- Lower end of a painting robot's lower arm. It turns on the shoulder axis and lets two chains pass up into the arm.
- Datum: shoulder axis z, with y up the arm and x forward.
- Drive lever: flat face at z = −62, M8 threads at (±23, −41), (±46, −5), (±46, 55). Peak torque 780 N m: 630 N m from the drive, and up to 150 N m from a balance cylinder that pulls on the same lever.
- A ball bearing at z = 44 to 58 and a centring ring at z = −58 to −44, both 62 mm outside.
- A crank turns beyond z = 62. Its peg, 25 mm across and centred 96.2 mm from the axis, reaches in to z = 26 and swings in front of the hub from one stop buffer to the other. Outside an 80 mm radius keep below z = 56.
- Arm tube: aluminium, 110 × 4 mm, starting at y = 75.
- Chains: centred at z = ±9.5, 12 mm wide, runs out to x = ±28.5. A fitter must lead them round their sprockets from behind.
- Two stop buffers, 25 mm across with M8 studs, seated at (60, 40) and (−23.2, −96.1), z = 41, facing forward. Pushed with 630 N m about the shoulder axis, the first takes up to 15.8 kN and the second 6.6 kN.
- 40 a year; paint mist.

The hub has to weld to an aluminium tube and keep two ring seats in line, so it is milled from 6061 and its 62 mm bore is finished right through in one pass after welding.

The body is a 60 mm radius running into a 120 mm wide neck. A 101.4 mm spigot, 4 mm long, centres the tube. The 64 × 40 mm pocket clears the chains by 3.5 mm at the sides and 1.5 mm in its rounded corners, and a 52 × 30 mm window at the rear lets fingers and chain in. Two M4 threads hold its cover.

Six M8 screws run through the whole width into the lever, their heads sunk 14 mm. At 17 kN each they hold 6 × 17 × 0.15 × 55 mm = 840 N m by friction, 8% above the 780 N m peak.

One buffer sits on the neck's front. The other needs a tail down to y = −110. At its root, 6.6 kN × 41 mm over 60 × 29²/6 gives about 32 MPa. Outside 80 mm radius the right face is cut back to z = 55.

The part in CadQuery (millimetres):

```python
"""Arm hub. z is the shoulder axis and y runs up the arm."""

import math
import cadquery as cq

EDGE = 0.5  # lead-in chamfer of turned edges
SLIP = 0.02  # pilots and dowels that go in by hand
PITCH = {3: 0.5, 4: 0.7, 5: 0.8, 6: 1.0, 8: 1.25, 10: 1.5, 12: 1.75, 16: 2.0, 20: 2.5}
CORE = {3: 2.5, 4: 3.3, 5: 4.2, 6: 5.0, 8: 6.8, 10: 8.5, 12: 10.2, 16: 14.0, 20: 17.5}
CLEAR = {3: 3.4, 4: 4.5, 5: 5.5, 6: 6.6, 8: 9.0, 10: 11.0, 12: 13.5, 16: 17.5}
EAST = 1
WEST = -1


def polar(r, angle, about=(0, 0)):
    return about[0] + r * math.cos(math.radians(angle)), about[1] + r * math.sin(math.radians(angle))


def bearing_of(a, b):
    return math.degrees(math.atan2(b[1] - a[1], b[0] - a[0]))


def both(points):
    """The points and their mirror images about x = 0, in order round an outline."""
    return [*points, *((-x, y) for x, y in reversed(points))]


ARM_ANGLES = (40, 151)
BUFFERS = {"Buffer": (25, 15, 8), "Waist buffer": (40, 40, 10)}  # diameter, height, stud; each is struck on its face
BUFFER_HIGH, STUD, OVERRUN = BUFFERS["Buffer"][1], 10, 0.5  # the buffers stand so many degrees past the ranges
HUB_X = (-62, 60)
HUB_R, HUB_NECK, HUB_POCKET, HUB_POCKET_FLOOR, HUB_SCREWS = 60, 75, (64, 40, 10), 6, both([(23, -41), (46, -5), (46, 55)])
HUB_SINK, HUB_SPIGOT, HUB_BORE = (14, 14), (101.4, 4), 62 + SLIP  # bored through after welding; the 6007 finds its own place along it
HUB_RELIEF = (80, 55)  # outside this radius the right face is cut back, to clear a balance cylinder's fork end and fixed stops beside the arm
PEG = (25, 36)
PEG_X = 41
FRONT_STOP = 40
PEG_REACH = BUFFER_HIGH + PEG[0] / 2
PEG_R, PEG_ANGLE = math.hypot(HUB_R + PEG_REACH, FRONT_STOP), bearing_of((0, 0), (HUB_R + PEG_REACH, FRONT_STOP)) + 90 - ARM_ANGLES[1] - OVERRUN
HUB_STOPS = [(HUB_R, FRONT_STOP), polar(PEG_R, PEG_ANGLE - 90 + ARM_ANGLES[0] - OVERRUN, (-PEG_REACH, 0))]
HUB_TAIL = [(HUB_STOPS[1][0], 0), (HUB_STOPS[1][0], -110), (-45, -110), (-HUB_R, 0)]
CHAIN_WINDOW = (52, 30, 8)
CHAIN_COVER_SCREWS = both([(32, 0)])
HUB_WINDOW = (-HUB_R, 27, 0)
HUB_WINDOW_DEEP = 34


def tapped(m, at, depth, way):
    """A blind tapped hole along x; threads stand at their major diameter."""
    core, deep = CORE[m], depth + 3 * PITCH[m]
    profile = [(0, 0), (0, m / 2), (depth, m / 2), (depth, core / 2), (deep, core / 2), (deep + 0.3 * core, 0)]
    return (
        cq.Workplane("XY", origin=at)
        .polyline([(way * x, r) for x, r in profile])
        .close()
        .revolve(360, (0, 0), (1, 0))
    )


# The right half carries the tail, with a fillet where it leaves the round
tail = cq.Workplane("XY").polyline(HUB_TAIL).close().extrude(HUB_X[1])
tail_corner = (HUB_TAIL[0][0], -math.sqrt(HUB_R**2 - HUB_TAIL[0][0] ** 2), HUB_X[1] / 2)
right = (
    cq.Workplane("XY")
    .circle(HUB_R)
    .extrude(HUB_X[1])
    .union(tail)
    .edges("|Z")
    .edges(cq.selectors.NearestToPointSelector(tail_corner))
    .fillet(10)
)
left = cq.Workplane("XY").circle(HUB_R).extrude(HUB_X[0])
neck = (
    cq.Workplane("XY", origin=(0, 0, HUB_X[0]))
    .box(2 * HUB_R, HUB_NECK, HUB_X[1] - HUB_X[0], centered=(True, False, False))
)
relief = (
    cq.Workplane("XY", origin=(0, 0, HUB_RELIEF[1]))
    .circle(2 * HUB_RELIEF[0])
    .circle(HUB_RELIEF[0])
    .extrude(HUB_X[1] - HUB_RELIEF[1])
)
window = (
    cq.Workplane("XY")
    .box(HUB_WINDOW_DEEP, CHAIN_WINDOW[1], CHAIN_WINDOW[0], centered=(False, True, True))
    .edges("|X")
    .fillet(CHAIN_WINDOW[2])
    .translate(HUB_WINDOW)
)
spigot = cq.Workplane("XZ", origin=(0, HUB_NECK, 0)).circle(HUB_SPIGOT[0] / 2).extrude(-HUB_SPIGOT[1])
pocket = (
    cq.Workplane("XY")
    .box(HUB_POCKET[0], HUB_NECK + HUB_SPIGOT[1] - HUB_POCKET_FLOOR, HUB_POCKET[1], centered=(True, False, True))
    .edges("|Y")
    .fillet(HUB_POCKET[2])
    .translate((0, HUB_POCKET_FLOOR, 0))
)

# A through bore with a lead-in at each end
bore = (
    cq.Workplane("XZ")
    .polyline([
        (0, HUB_X[0]),
        (HUB_BORE / 2 + EDGE, HUB_X[0]),
        (HUB_BORE / 2, HUB_X[0] + EDGE),
        (HUB_BORE / 2, HUB_X[1] - EDGE),
        (HUB_BORE / 2 + EDGE, HUB_X[1]),
        (0, HUB_X[1]),
    ])
    .close()
    .revolve(360, (0, 0), (0, 1))
)

part = (
    right.union(left)
    .union(neck)
    .cut(relief)
    .cut(window)
    .union(spigot)
    .cut(pocket)
    .cut(bore)
)
part = (
    part.copyWorkplane(cq.Workplane("XY", origin=(0, 0, HUB_X[1])))
    .pushPoints(HUB_SCREWS)
    .cboreHole(CLEAR[8], *HUB_SINK)
)
for x, y in HUB_STOPS:
    part = part.cut(tapped(8, (x, y, PEG_X), STUD + 2, WEST))
for z, y in CHAIN_COVER_SCREWS:
    part = part.cut(tapped(4, (HUB_WINDOW[0], HUB_WINDOW[1] + y, z), 9, EAST))

result = part
```
